Three of these gears form the fastest stage of a gear motor for homes, where noise brings returns.

- Teeth: module 0.6, 20°. The gear runs between an 11-tooth sun (shift 0.40, root radius 2.79, tip radius 4.10) and a fixed 46-tooth ring (shift 0.16, tip radius 13.5), at 8.7 mm from their common axis. Play of 0.07 mm is wanted at each mesh.
- It turns on a fixed, hardened 4 mm pin at up to 2,600 rpm, in grease.
- Along the axis it lies between a steel washer and a flat carrier, 5.8 mm apart at most. At least 0.7 mm must stay free, and nothing may stand proud toward the carrier.
- The sun overlaps it by 3.7 to 4.5 mm, as it floats.
- Load at stall: 14 N on a tooth.
- The motor's can, just behind it, reaches about 100 °C.
- It is slid into mesh blind, from the end.
- 150,000 a year.

Quiet running at 2,600 rpm points to plastic, and the load allows it. With the gear against the carrier, and the chamfers taken off, 3.0 mm of its teeth is in full mesh with the sun. A 14 N tooth force then gives about 14 / (3.0 × 0.6 × 0.3) = 26 MPa at the root, where acetal yields at around 65 MPa when cool and about 35 MPa at 100 °C. It also runs well on a greased steel pin, and moulding gives the teeth without cutting.

The centre distance fixes 17 teeth: 0.6 × (46 − 17) / 2 = 8.7. Tips at radius 5.76 clear the sun's roots by 0.15 mm. Each tooth is thinned by 0.035 mm, half of the play at a mesh, and each root is one full round.

The gear is 5 mm wide, which leaves 0.8 mm of float. The bore is 4.1 mm. Both ends of the teeth are chamfered, so that they find their way into mesh.

The gate lies in a well of 1.8 mm, 0.6 deep, on one face. Its stub stays below the surface and can't rub on the carrier.

CAD program (FreeCAD, mm):

```python
"""First planet gear. A well in its face keeps the gate's stub below the carrier."""

import math
import FreeCAD as App
import Part
from FreeCAD import Vector

EDGE = 0.3  # edge break and lead-in
MODULE, PRESSURE_ANGLE = 0.6, 20
SUN_TEETH, PLANET_TEETH, RING_TEETH = 11, 17, 46
SUN_SHIFT, PLANET_SHIFT = 0.4, 0.16  # they bring both meshes to one centre distance
TOOTH_PLAY = 0.035  # off each tooth: 0.07 a mesh
TIP_ROOM = 0.25 * MODULE
PIN_CIRCLE_R = MODULE * (RING_TEETH - PLANET_TEETH) / 2
SUN_ROOT_R = MODULE * (SUN_TEETH / 2 - 1.25 + SUN_SHIFT)
PLANET_ROOT_R = MODULE * (PLANET_TEETH / 2 - 1.25 + PLANET_SHIFT)
PLANET_TIP_R = PIN_CIRCLE_R - SUN_ROOT_R - TIP_ROOM
FIRST_PLANET_W = 5
FIRST_PLANET_BORE = 4.1
TIP_LEAD, TIP_LEAD_ANGLE = 0.6, 30  # every tooth is chamfered at the end that slides into mesh
TIP_LEAD_L = TIP_LEAD * math.tan(math.radians(TIP_LEAD_ANGLE))
GATE_WELL_R, GATE_WELL_D, GATE_WELL_DEPTH = 3.4, 1.8, 0.6


def polar(radius, angle):
    return Vector(radius * math.cos(math.radians(angle)), radius * math.sin(math.radians(angle)), 0)


def rims(shape, d):
    """The round edges of diameter d."""
    return [e for e in shape.Edges if isinstance(e.Curve, Part.Circle) and abs(2 * e.Curve.Radius - d) < 1e-3]


def tip_lead(tip_r, z, into):
    """The ring that chamfers the teeth's end at z. into: the way along z into the gear."""
    # the section lies on -x, between two teeth, so that the seam splits no chamfer
    corners = [
        Vector(-(tip_r - TIP_LEAD), 0, z),
        Vector(-(tip_r + TIP_LEAD), 0, z),
        Vector(-(tip_r + TIP_LEAD), 0, z + 2 * into * TIP_LEAD_L),
    ]
    section = Part.Face(Part.makePolygon(corners + corners[:1]))
    return section.revolve(Vector(0, 0, 0), Vector(0, 0, 1), 360)


def gear_outline(teeth, shift, root_r, tip_r, play):
    """Involute teeth, one of them on +x. Each root is one full round, tangent to both flanks at the base circle."""
    involute = lambda angle: math.tan(angle) - angle
    alpha = math.radians(PRESSURE_ANGLE)
    base_r = MODULE * teeth / 2 * math.cos(alpha)
    half = lambda r: math.degrees((math.pi / 2 + 2 * shift * math.tan(alpha) - play / MODULE) / teeth + involute(alpha) - involute(math.acos(min(base_r / r, 1))))
    radii = [base_r + (tip_r - base_r) * (k / 5) ** 1.5 for k in range(6)]
    pitch, edges = 360 / teeth, []
    for middle in (k * pitch for k in range(teeth)):
        rising = [polar(r, middle - half(r)) for r in radii]
        falling = [polar(r, middle + half(r)) for r in reversed(radii)]
        next_foot = polar(base_r, middle + pitch - half(base_r))
        for flank in (rising, falling):
            curve = Part.BSplineCurve()
            curve.interpolate(flank)
            edges.append(curve.toShape())
            if flank is rising:
                edges.append(Part.Arc(rising[-1], polar(tip_r, middle), falling[0]).toShape())
        edges.append(Part.Arc(falling[-1], polar(root_r, middle + pitch / 2), next_foot).toShape())
    return Part.Face(Part.Wire(edges))


def planet_outline():
    return gear_outline(PLANET_TEETH, PLANET_SHIFT, PLANET_ROOT_R, PLANET_TIP_R, TOOTH_PLAY)


def spur_gear(outline, tip_r, width, bore):
    gear = outline.extrude(Vector(0, 0, width))
    gear = gear.cut(Part.makeCylinder(bore / 2, width))
    gear = gear.makeChamfer(EDGE, rims(gear, bore))
    for lead in (tip_lead(tip_r, 0, 1), tip_lead(tip_r, width, -1)):
        gear = gear.cut(lead)
    return gear


planet = spur_gear(planet_outline(), PLANET_TIP_R, FIRST_PLANET_W, FIRST_PLANET_BORE)
well_floor_r = GATE_WELL_D / 2 - GATE_WELL_DEPTH * math.tan(math.radians(10))
well = Part.makeCone(well_floor_r, GATE_WELL_D / 2, GATE_WELL_DEPTH, Vector(GATE_WELL_R, 0, FIRST_PLANET_W - GATE_WELL_DEPTH))

result = planet.cut(well)
Part.show(result)
```
